Under a robot's hand hangs a detector block, and beneath it we need a housing for the circuit board that feeds and reads its two probes. The block's flat underside is 116 mm wide and 122 mm long; measured from its rear edge and its centreline, it has M3 threads at 7 and 115 mm, 49 mm to either side, and two lead holes of 8 mm at 16 mm, 26 mm to either side. The board is 72 × 54 × 1.6 mm, with holes for M3 at ±30 and ±21 mm from its middle, needs 20 mm of height above it for plugs and leads, and is reached through one M12 connector at the rear. It works in rain, close to the ground, and ten are built a year.

The block can serve as the lid, so the box is a tray that opens upward. It is milled from aluminium plate: ten a year pay for no mould, and metal also screens the counter's pulses.

Outside it is 110 × 122 × 32 mm. The floor is 3 mm thick, the sides 5 mm and the ends 6 mm. The pocket's corners have an 18 mm radius, which leaves solid metal for the four long M3 screws outside the sealed room. Their heads sink 8 mm into the underside, so they don't catch on the ground. Metal to metal, the joint between rim and block would let rain creep in, so I bed the rim in sealant: an unbroken 2 mm bead of neutral-curing silicone, laid between the pocket and the screw holes, which are at least 4.3 mm apart. The screws are tightened while it is wet. Whoever opens the box later cuts the bead, cleans both faces and lays a new one.

The board stands on four posts, 8 mm across and 6 mm high, which keeps its soldered side off the floor and leaves 21 mm above it. I set it 8 mm forward of the middle. That gives 36 mm between rear wall and board, where the connector's wires turn and the probes' leads come down.

The part in build123d (millimetres):

```python
"""Aiming box, as it hangs under the block: x = 0 is the centreline, y points forward from the block's rear edge at y = 174, and z points up to its underside at z = -80."""

from math import ceil, radians, sin, tan
from build123d import *

PITCH = {3: 0.5, 4: 0.7, 5: 0.8, 6: 1, 8: 1.25, 10: 1.5}
CLEAR = {3: 3.4, 4: 4.5, 5: 5.5, 6: 6.6, 8: 9, 10: 11}
CBORE = {3: 6, 4: 7.5, 5: 9.5, 6: 11, 8: 14}
GLAND_THREAD = 12
Y = Vector(0, 1, 0)
Z = Vector(0, 0, 1)
CUT = Mode.SUBTRACT


def grid(xs, ys, zs):
    xs, ys, zs = (v if isinstance(v, (tuple, list)) else [v] for v in (xs, ys, zs))
    return [Vector(x, y, z) for x in xs for y in ys for z in zs]


def both(half, middle=0):
    return middle - half, middle + half


def shifted(points, by):
    return [Vector(p) + by for p in points]


def outline(*corners):
    """A face through corners (x, y) or (x, y, radius)."""
    if sum(a[0] * b[1] - a[1] * b[0] for a, b in zip(corners, corners[1:] + corners[:1])) < 0:
        corners = corners[::-1]
    points, turns = [Vector(*c[:2]) for c in corners], []
    for k, (p, c) in enumerate(zip(points, corners)):
        u, v = (points[k - 1] - p).normalized(), (points[(k + 1) % len(points)] - p).normalized()
        r, half = c[2] if len(c) > 2 else 0, radians(u.get_angle(v)) / 2
        turns.append((p + u * r / tan(half), p + (u + v).normalized() * (r / sin(half) - r), p + v * r / tan(half)) if r else (p,))
    edges = []
    for turn, following in zip(turns, turns[1:] + turns[:1]):
        if len(turn) == 3:
            edges.append(Edge.make_three_point_arc(*turn))
        if (turn[-1] - following[0]).length > 1e-6:
            edges.append(Edge.make_line(turn[-1], following[0]))
    return Face(Wire(edges))


def rectangle(xs, ys, r=0):
    return outline((xs[0], ys[0], r), (xs[1], ys[0], r), (xs[1], ys[1], r), (xs[0], ys[1], r))


def prism(sketch, span, plane=Plane.XY, mode=Mode.ADD):
    extrude(plane.offset(min(span)) * sketch, amount=abs(span[1] - span[0]), dir=plane.z_dir, mode=mode)


def holes(points, out, d, depth):
    """Holes into the face whose outward normal is out."""
    with Locations(*[Plane(p, z_dir=out) for p in points]):
        Cylinder(d / 2, depth, align=(Align.CENTER, Align.CENTER, Align.MAX), mode=CUT)


def tapped(points, out, m, engaged):
    """Blind threads for screws that go in so far."""
    depth = ceil(2 * (engaged + 1.5 * PITCH[m])) / 2
    holes(points, out, m, depth)
    holes(points, out, round(m - PITCH[m], 1), depth + 2 * PITCH[m])


def counterbored(points, out, m, sink, depth):
    holes(points, out, CLEAR[m], depth)
    holes(points, out, CBORE[m], sink)


COLLIMATOR_Y = (174, 296)
COLLIMATOR_Z = (-80, -38)
AIM_BOX_Z = -112
AIM_SCREWS = grid(both(49), (181, 289), 0)
BOARD_SCREWS = grid(both(30), both(21), 0)


def board_posts(centre, high):
    posts = shifted(BOARD_SCREWS, centre)
    with Locations(*posts):
        Cylinder(4, high, align=(Align.CENTER, Align.CENTER, Align.MIN))
    tapped(shifted(posts, Z * high), Z, 3, 4.4)


AIM_BOARD = Vector(0, sum(COLLIMATOR_Y) / 2 + 8, AIM_BOX_Z + 9)
AIM_SOCKET = Vector(0, COLLIMATOR_Y[0], AIM_BOX_Z + 17)

# The rim is bedded on the block in silicone sealant, between pocket and screw holes; it is not drawn
with BuildPart() as part:
    prism(rectangle(both(55), COLLIMATOR_Y, 5), (AIM_BOX_Z, COLLIMATOR_Z[0]))
    prism(rectangle(both(50), (COLLIMATOR_Y[0] + 6, COLLIMATOR_Y[1] - 6), 18), (AIM_BOX_Z + 3, COLLIMATOR_Z[0]), mode=CUT)
    board_posts(AIM_BOARD - Z * 6, 6)
    counterbored(shifted(AIM_SCREWS, Z * AIM_BOX_Z), -Z, 3, 8, COLLIMATOR_Z[0] - AIM_BOX_Z)
    holes([AIM_SOCKET], -Y, GLAND_THREAD, 6)

result = part.part
```
